- We need 2,000 a year of a small card that carries the processor of a load port controller and can be swapped in service.
- Datum: the middle of its four support posts, in mm, seen from the plug side.
- Posts: M3, at (±24, ±40). Each may stand 0.1 off. Their screws have 6 mm washers.
- Two 60-way stacking plugs, centred at (±21.59, 0), rows along y, housings 8 × 49.5. They alone must locate the card. Each mating housing may sit 0.05 off and leaves its plug 0.15 play all round.
- Plug tails: 0.6 diameter, at x ±0.95 and ±2.86 from the plug's centre, 15 a row in 2.54 steps. Rows +2.86 and −0.95 start at y 18.415, the others 1.27 lower.
- Plug pegs: 2.3 diameter, at y ±22.015.
- Another card's post, 6.4 across, stands at x −35.
- Air: 5 to 40 °C, with some vibration.

Two plugs must enter together, so the hole sizes decide whether this card fits. The 2.3 mm pegs get 2.4 mm holes, which hold each plug within 0.05 mm. With the mate's 0.05 mm that makes 0.1 mm, inside the 0.15 mm play, so both enter.

The screw holes must not compete with that. A post may be 0.1 mm off. The plugs and their mates may each be 0.05 mm off at the pegs, 31 mm from the card's middle; if they are turned, that grows to 0.076 mm at the screws, 47 mm out, which makes 0.25 mm in all. Holes of 3.4 mm give an M3 screw 0.2 mm on each side; 3.2 mm would give half. At worst a screw moves the card the last 0.05 mm. That is within the plugs' play and does not strain them, but then they no longer locate the card alone, as they must. So the holes as drawn are too small and must grow to 3.6 mm, which gives 0.3 mm on each side and still leaves a centred 6 mm washer a rim of 1.2 mm to bear on.

The outline is 58 × 90 mm, 5 mm beyond the post centres. A 6 mm washer then keeps 2 mm from the edge, the plug housings keep 3.4 mm, and the neighbouring post clears the card by 2.8 mm.

The material is FR4, 1.6 mm thick, etched, drilled and routed in panels, since a card this small is easier to handle that way. The tail holes are 0.8 mm, leaving 0.1 mm all round for solder.

The part in FreeCAD (millimetres):

```python
"""Processor card."""

import FreeCAD as App
import Part
from FreeCAD import Vector

BOARD_T = 1.6
CPU_POSTS = (48, 80)
CARD, CARD_HOLE = (58, 90), 3.4  # the holes must grow to 3.6, so that the connectors alone locate it
PITCH = 2.54
CPU_WAYS, CPU_APART = 60, 17 * PITCH
TAIL_ROWS = 1.905
TAIL_HOLE = 0.8
PEG_BEYOND = 3.6
PEG_HOLE = 2.4


def corners(size, centre=(0, 0)):
    return [(centre[0] + i * size[0] / 2, centre[1] + j * size[1] / 2) for i in (-1, 1) for j in (-1, 1)]


def span(ways):
    return (ways / 2 - 1) * PITCH / 2


def tails(ways, hand=1):
    """A plug's tails by pin number, seen from the plug side, or with hand = -1 from the solder side."""
    return [(hand * (row - k % 2 + 0.5) * TAIL_ROWS, span(ways) / 2 - k * PITCH / 2)
            for row in (1, -1) for k in range(ways // 2)]


def pegs(ways):
    return [(0, s * (span(ways) / 2 + PEG_BEYOND)) for s in (-1, 1)]


CARD_PLUGS = [(s * CPU_APART / 2, 0) for s in (-1, 1)]


def drills(points, diameter):
    return [Part.makeCylinder(diameter / 2, BOARD_T, Vector(x, y, 0)) for x, y in points]


def stacking_holes(ways, hand=1):
    return drills(tails(ways, hand), TAIL_HOLE) + drills(pegs(ways), PEG_HOLE)


holes = drills(corners(CPU_POSTS), CARD_HOLE)
for x, y in CARD_PLUGS:
    holes += [hole.translated(Vector(x, y, 0)) for hole in stacking_holes(CPU_WAYS)]

card = Part.makeBox(CARD[0], CARD[1], BOARD_T, Vector(-CARD[0] / 2, -CARD[1] / 2, 0))
card = card.cut(holes)

result = card
Part.show(result)
```
